Design the plate that ties together the six arm roots inside a spraying drone's body and carries its avionics.

- Datum: the aircraft's centre, arms every 60° from 0°. On the four arms off the 0–180° line, everything lies 10 mm further out.
- At each arm a clamp supports the plate. Two M4 screws pass at 98 mm and two M5 at 160 mm, 26.5 mm to either side. A 12 mm key stands up at 129 mm.
- Each arm's thrust pulls its M5 pair with 1.7 kN.
- Room: the seal inside the body's wall stands 177 mm out at the side arms, 187 mm or more at the others.
- Below the middle lies a power board with leads to everything above. Four cover screws, 77 mm out at 30, 150, 210 and 330°, must be reached from above.
- An equipment plate is screwed on by M3 at ±38 and ±80 mm. A regulator takes two M3, 58 mm apart, 121 mm out at 30°.
- A battery lead is tied up below the plate, 94.5 mm out at 90°.
- 3,000 a year, low cost.

A flat plate does all of this, so it is routed from 2.5 mm phenolic laminate. That needs no mould, doesn't corrode in spray, and costs less than carbon sheet.

The outline runs 3 mm past each clamp and is cut back between the arms, about 340 mm across in all. The side arms' ends lie 168 mm out, clear of the wall.

A 150 mm opening gives access to the power board. The cover screws lie just outside its edge, so 12.3 mm holes there break into it and become notches for the driver.

The six keys fit 12.3 mm holes and locate the arms; the clamp screws have free holes of 4.5 and 5.5 mm and only press. Two windows of 18 × 32 mm at each arm save weight between the screw stations.

Laminate this thin holds no thread, so six 4.2 mm holes take pressed-in M3 nuts. Two 4.5 mm holes outside the opening, at 90°, take the battery lead's tie.

The part in CadQuery (millimetres):

```python
"""Deck. Ties the six arm roots together. Four notches let a driver reach the belly cover's screws."""

import math
import cadquery as cq

ARMS = (0, 60, 120, 180, 240, 300)
CORNER_STEP = 10  # the four corner arms start so much further out: 1648 between their rotors
M4_FREE = 4.5
M5_FREE = 5.5
CLINCH_HOLE = 4.2
COVER_SCREW_R = 77
COVER_SCREW_ANGLES = (30, 150, 210, 330)
CLAMP_X = (98, 160)
CLAMP_T = 10
CLAMP_W = 63
CLAMP_SCREW_Y = 26.5
KEY_X = sum(CLAMP_X) / 2
KEY_D = 12
DECK_T, DECK_MARGIN, DECK_OPENING, TIE_X, TIE_Y = 2.5, 3, 150, 6, 94.5
DECK_FINGER_X, DECK_WINDOW_X, DECK_WINDOW = 146, (KEY_X - 20, KEY_X + 20), (18, 32)
TRAY_SCREW = (38, 80)
MODULE_R = 121
REGULATOR_SCREW_Y = 29
MODULE_ANGLES = {"Pump regulator": 30, "Radio": 90, "Power module": 150, "Bus hub": 210, "Satellite receiver": 270}


def polar(r, degrees):
    return r * math.cos(math.radians(degrees)), r * math.sin(math.radians(degrees))


def turn(angle, x, y=0):
    c, s = polar(1, angle)
    return x * c - y * s, x * s + y * c


def step_out(angle):
    return CORNER_STEP if angle % 180 else 0


def arm_point(angle, x, y=0):
    return turn(angle, x + step_out(angle), y)


CLAMP_HOLES = [arm_point(a, x, y) for a in ARMS for x in CLAMP_X for y in (-CLAMP_SCREW_Y, CLAMP_SCREW_Y)]
INNER_CLAMP_HOLES, OUTER_CLAMP_HOLES = ([spot for n, spot in enumerate(CLAMP_HOLES) if n // 2 % 2 == station] for station in (0, 1))
KEY_HOLES = [arm_point(a, KEY_X) for a in ARMS]
TIE_HOLES = [(-TIE_X, TIE_Y), (TIE_X, TIE_Y)]
TRAY_HOLES = [(x, y) for x in (-TRAY_SCREW[0], TRAY_SCREW[0]) for y in (-TRAY_SCREW[1], TRAY_SCREW[1])]
REGULATOR_HOLES = [turn(MODULE_ANGLES["Pump regulator"], MODULE_R, y) for y in (-REGULATOR_SCREW_Y, REGULATOR_SCREW_Y)]
COVER_HOLES = [polar(COVER_SCREW_R, a) for a in COVER_SCREW_ANGLES]

end, half = CLAMP_X[1] + CLAMP_T / 2 + DECK_MARGIN, CLAMP_W / 2 + DECK_MARGIN
finger = [(DECK_FINGER_X, -half), (end, -half), (end, half), (DECK_FINGER_X, half)]
deck = (
    cq.Workplane("XY")
    .polyline([arm_point(a, *corner) for a in ARMS for corner in finger])
    .close()
    .extrude(DECK_T)
    .edges("|Z")
    .fillet(8)
    .faces(">Z")
    .workplane(origin=(0, 0, 0))
    .hole(DECK_OPENING)
)

windows = (
    cq.Workplane("XY")
    .pushPoints([(x, 0) for x in DECK_WINDOW_X])
    .rect(*DECK_WINDOW)
    .extrude(DECK_T)
    .edges("|Z")
    .fillet(5)
)
for a in ARMS:
    deck = deck.cut(windows.translate((step_out(a), 0, 0)).rotate((0, 0, 0), (0, 0, 1), a))

for spots, d in ((KEY_HOLES + COVER_HOLES, KEY_D + 0.3), (INNER_CLAMP_HOLES + TIE_HOLES, M4_FREE), (OUTER_CLAMP_HOLES, M5_FREE),
                 (TRAY_HOLES + REGULATOR_HOLES, CLINCH_HOLE)):
    deck = deck.faces(">Z").workplane(origin=(0, 0, 0)).pushPoints(spots).hole(d)

result = deck
```
